- What it does: grips the wall of sewers from 800 to 2,000 mm bore, and flat culvert floors, under a four-wheeled crawler.
- Position: the wheel's inboard face runs 256 mm from the crawler's middle plane, with its axle level.
- Hub: aluminium, 150 mm in diameter over the first 12 mm from that face, then narrowing to 124 at 45, and straight to 47. The tyre is to stay on it for life.
- A cover disc of 128 diameter lies on the outboard face.
- Largest diameter 200 mm.
- Load: 93 N of weight a wheel; torque up to 21 N m.
- Wet concrete, grease, oil and grit.
- 240 a year.

A round pipe meets the tyre at a slant. With the wheel this far from the middle, the wall leans about 47 degrees in an 800 mm pipe and 16 in a 2,000 mm one. A flat tread would ride on its outer edge.

So the outboard side is a dome whose slope runs from 14 to 65 degrees. Its crown, 196 mm in diameter and 2 mm wide, carries the crawler on flat floors, and a 9 mm radius rounds the inboard shoulder.

I choose nitrile rubber for the oil and grease, pressed in a mould and bonded to the hub as it cures. The bond covers the whole tapered rim, so no bead or clamp is needed.

Sixteen grooves, 4 mm wide, run across the tread and over the dome, and let water and silt escape. They are 4 deep at the crown and up to 5 on the dome, then grow shallower: 2.8 are left where the wall of an 800 mm pipe touches. They end short of the disc, which leaves a closed lip there. The rubber is 23 mm thick under the crown.

The model, in FreeCAD:

```python
"""Tyre. Domed, so that it bears on the wall of a round pipe. It is drawn lying down: z is the axle, and runs outboard from the inboard face."""

import math

import FreeCAD as App
import Part
from FreeCAD import Vector

WHEEL_R = 98
GROOVES, TREAD_W, TREAD_DEEP = 16, 4, 4
LARGE = dict(r=WHEEL_R, width=47, shoulder=9, dome=(89, 30), lip=68, hub=(75, 62))
HUB_LAND = 12


def hub_rim(wheel):
    inner, outer = wheel["hub"]
    return [(inner, 0), (inner, HUB_LAND), (outer, wheel["width"] - 2), (outer, wheel["width"])]


def polyline(*points):
    return Part.makePolygon([Vector(x, 0, z) for x, z in points]).Edges


def arc(*points):
    return Part.Arc(*[Vector(x, 0, z) for x, z in points]).toShape()


wheel = LARGE

r, width, shoulder, (dome_r, dome_z) = wheel["r"], wheel["width"], wheel["shoulder"], wheel["dome"]
bend = shoulder * math.sqrt(0.5)
profile = Part.Wire(
    polyline((r - shoulder, 0), *hub_rim(wheel), (wheel["lip"], width))
    + [arc((wheel["lip"], width), (dome_r, dome_z), (r, shoulder + 2))]
    + polyline((r, shoulder + 2), (r, shoulder))
    + [arc((r, shoulder), (r - shoulder + bend, shoulder - bend), (r - shoulder, 0))]
)
tyre = Part.Face(profile).revolve(Vector(0, 0, 0), Vector(0, 0, 1), 360)

# one groove; it runs out short of the disc
floor, tip = r - TREAD_DEEP, (wheel["lip"] + 3, width + 1)
profile = Part.Wire(
    polyline(tip, (r + 1, width + 1), (r + 1, -1), (floor, -1), (floor, shoulder))
    + [arc((floor, shoulder), (dome_r - TREAD_DEEP, dome_z - 2), tip)]
)
groove = Part.Face(profile).extrude(Vector(0, TREAD_W, 0))
groove.translate(Vector(0, -TREAD_W / 2, 0))
tyre = tyre.cut([
    groove.rotated(Vector(0, 0, 0), Vector(0, 0, 1), (i + 0.5) * 360 / GROOVES)
    for i in range(GROOVES)
])

result = tyre
Part.show(result)
```
